We need 600 small caps a year to keep dust and fingers off the sensor boards on robot wrist motors.

The cap stands on a flat carrier of 20 × 32.5 mm with 2 mm corner radii; the motor's axis is 9 mm from one short edge, midway across. Heights count from the carrier's face. The circuit board is up to 16.4 × 28.9 mm, 0.3 mm or more from where a 1.5 mm wall would stand, and its top is at 6 mm. A plug on it rises 1.7 mm more, with thin wires leaving at that level; inside the cap they turn down past a notched corner of the board and go out through a 3 × 7 mm slot in the carrier.

Two M2 × 16 socket screws at 6 mm to each side of the axis, 4.5 mm toward the near edge, pass through the board and carrier into threads that begin 4 mm below the face and are 4.7 mm deep. They must clamp the board too. The arm moves quickly, but nothing presses on the cap; the air is dry, 10 to 40 °C.

The cap carries no load but has bosses inside a thin shell. Printing it in PA12 powder makes that in one piece, without a mould for only 600 a year.

Walls and roof are 1.5 mm, which keeps 0.3 mm to the board. Above the carrier's face the roof is 12 mm high outside and 10.5 inside, so 2.8 mm remain above the plug for the wires to bend. The upper edge is rounded by 0.8 mm.

The two screws set the bosses. The threads accept 4 mm of screw, and 16 mm of length then puts the head's seat 8 mm above the carrier's face. The bosses run down from the roof to the board's top at 6 mm, so 2 mm of nylon lie under each head to press the board on to its posts. A rim that meets the carrier just as the bosses meet the board doesn't make that sure: with 0.2 mm of variation in the print and 0.1 mm in the board's thickness the bosses can end 0.3 mm short and leave the board loose. The rim therefore ends 0.5 mm above the carrier, so that the bosses land first even then, with 0.2 mm to spare. This leaves a slit of 0.2 to 0.8 mm all round, which would let dust in, so a thin bead of neutral-cure silicone fills it when the cap is screwed on. The heads sink into 4.4 mm holes from outside. The bosses are 6.8 mm across round those holes, for a 1.2 mm wall, and narrow to 5.4 mm for the last 0.5 mm above the board.

CAD program (CadQuery, mm):

```python
"""Box cover. X and Y count from the motor's axis; Z 0 lies 4 mm below the carrier's face. The cap stands on the board."""

import cadquery as cq

CLEARANCE = {2: 2.4, 2.5: 2.9, 3: 3.4, 4: 4.5, 5: 5.5, 6: 6.6, 8: 9}
HEAD_SEAT = {2: 4.4, 2.5: 5, 3: 6, 4: 8, 5: 9.5, 6: 11}


def both(a, b):
    return [(-a, b), (a, b)]


BOX_X, BOX_Y, BOX_TOP, BOX_WALL, BOX_SEAT = 20, (-9, 23.5), 16, 1.5, 12
BOX_GAP = 0.5  # under the rim, so that the bosses land first; filled with silicone
CARRIER_FLOOR = 4
BOARD_Z = 9
BOARD_THICK = 1
BOX_POSTS = both(6, -4.5)


def cylinders(points, d, start, end):
    return cq.Workplane("XY", origin=(0, 0, start)).pushPoints(points).circle(d / 2).extrude(end - start)


def box_block(start, end, radius, inset=0):
    return (
        cq.Workplane("XY", origin=(0, sum(BOX_Y) / 2, start))
        .rect(BOX_X - 2 * inset, BOX_Y[1] - BOX_Y[0] - 2 * inset)
        .extrude(end - start)
        .edges("|Z")
        .fillet(radius)
    )


cover = (
    box_block(CARRIER_FLOOR + BOX_GAP, BOX_TOP, 2)
    .faces(">Z")
    .edges()
    .fillet(0.8)
    .cut(box_block(CARRIER_FLOOR, BOX_TOP - BOX_WALL, 0.5, BOX_WALL))
    .union(cylinders(BOX_POSTS, 6.8, BOX_SEAT - 1.5, BOX_TOP - BOX_WALL))
    .union(cylinders(BOX_POSTS, 5.4, BOARD_Z + BOARD_THICK, BOX_SEAT - 1.5))
    .faces(">Z")
    .workplane(origin=(0, 0, BOX_TOP))
    .pushPoints(BOX_POSTS)
    .cboreHole(CLEARANCE[2], HEAD_SEAT[2], BOX_TOP - BOX_SEAT, BOX_TOP - BOARD_Z)
)

result = cover
```
